Inside a robot's wrist a short shaft carries a belt pulley at one end and a mitre gear at the other. A hose and a cable pass through it in a fixed tube.

Positions along the axis, from the wrist centre:
- Mitre gear: bore 25 mm, from 26 to 44 mm, keyway 5 mm wide, set screw at 39 mm.
- Two ball bearings 25 × 37 × 7 mm, at 44 to 51 and 65 to 72 mm.
- Pulley: bore 25 mm, from 77 to 96 mm, keyway 5 mm wide, set screw at 86.5 mm.
- The fixed tube is 18 mm outside and runs through the whole shaft without touching it.
- Another shaft comes in at right angles; keep 25 mm from the wrist centre.

It turns at up to 3,200 rpm and passes 5 N m at its peak, in both directions. Gear grease on one side, dry belt on the other. 60 a year.

The fixed tube sets the bore: 20 mm leaves 1 mm all round. With 25 mm seats the wall is 2.5 mm, and 5 N m gives only about 3 MPa of shear, or 6 under the keys, so plain C45 turned in two set-ups is enough.

The keys are the tight spot. A standard key for a 25 mm shaft sinks 4 mm and would break into the bore. Low keys, 5 × 3 × 12 mm, sink 1.5 mm and leave 1 mm of metal. Opposite each key a 2.5 mm hole takes the point of the set screw, which only keeps gear and pulley from sliding off.

The journals are 0.012 mm over size for a press fit. The ends are 0.04 mm under, so gear and pulley slide on. A collar 28.6 mm across, from 72 to 77 mm, stops the outer bearing and spaces the pulley. The shaft starts at 27 mm, clear of its neighbour.

The model, in build123d:

```python
"""Cross shaft."""

from build123d import *

FIT = 0.04
GRIP = 0.012
X, Y, Z = Vector(1, 0, 0), Vector(0, 1, 0), Vector(0, 0, 1)


def polygon(points, mode=Mode.ADD):
    """Sketch feature: a polygon; a third value rounds that corner."""
    face = Face(Wire.make_polygon([p[:2] for p in points]))
    for p in points:
        if len(p) > 2 and p[2]:
            face = face.fillet_2d(p[2], [min(face.vertices(), key=lambda v: (Vector(v) - Vector(*p[:2])).length)])
    add(face if face.normal_at().Z > 0 else -face, mode=mode)


def flat(points, plane=Plane.XY):
    with BuildSketch(plane) as sketch:
        polygon(points)
    return sketch.sketch


def chamfered(points):
    """A lathe profile; a third value chamfers that corner."""
    out = []
    for before, p, after in zip(points[-1:] + points[:-1], points, points[1:] + points[:1]):
        here = Vector(*p[:2])
        out += [tuple(here + (Vector(*q[:2]) - here).normalized() * p[2])[:2] for q in (before, after)] if len(p) > 2 else [p]
    return out


def turn(points, plane=Plane.XY, mode=Mode.ADD):
    """Part feature: (radius, height) points revolved about the plane's normal."""
    revolve(flat(chamfered(points), Plane(plane.origin, plane.x_dir, -plane.y_dir)), Axis(plane.origin, plane.z_dir), mode=mode)


def drill(planes, d, depth, above=0):
    """Part feature: a hole into each plane."""
    planes = planes if isinstance(planes, list) else [planes]
    add([Solid.make_cylinder(d / 2, depth + above, p.offset(-depth)) for p in planes], mode=Mode.SUBTRACT)


PULLEY_W = 19
CROSS_PULLEY_Z = 77
HOLLOW_D = 25
HOLLOW_BORE = 20
HOLLOW_START = 27
CROSS_END = 96
DOG_D = 2.5
MITRE_BACK = 44
MITRE_SCREW = 39
FLAT_KEY, KEY_FLOOR, MITRE_KEY = (5, 3, 12), 11, 35  # DIN 6885 low form, for the thin shafts: width, height, length; floor of its seat; its middle under a mitre gear


def set_screw_plane(radius, height):
    return Plane((radius, 0, height), Y, X)


def key_outline(height):
    """A flat key on the floor of its seat, on the -x side of a hollow shaft."""
    with BuildSketch(Plane((-KEY_FLOOR, 0, height), Z, -X)) as outline:
        SlotOverall(FLAT_KEY[2], FLAT_KEY[0])
    return outline.sketch


journal, hub = (HOLLOW_D + GRIP) / 2, (HOLLOW_D - FIT) / 2
with BuildPart() as shaft:
    turn([(HOLLOW_BORE / 2, HOLLOW_START, 0.5), (hub, HOLLOW_START, 0.5), (hub, MITRE_BACK), (journal, MITRE_BACK + 0.5), (journal, 72), (14.3, 72), (14.3, CROSS_PULLEY_Z), (hub, CROSS_PULLEY_Z),
          (hub, CROSS_END, 0.5), (HOLLOW_BORE / 2, CROSS_END, 0.5)])
    drill([set_screw_plane(hub, z) for z in (MITRE_SCREW, CROSS_PULLEY_Z + PULLEY_W / 2)], DOG_D, 4)
    for z in (MITRE_KEY, CROSS_PULLEY_Z + PULLEY_W / 2):
        extrude(key_outline(z), FLAT_KEY[1], mode=Mode.SUBTRACT)

result = shaft.part
```
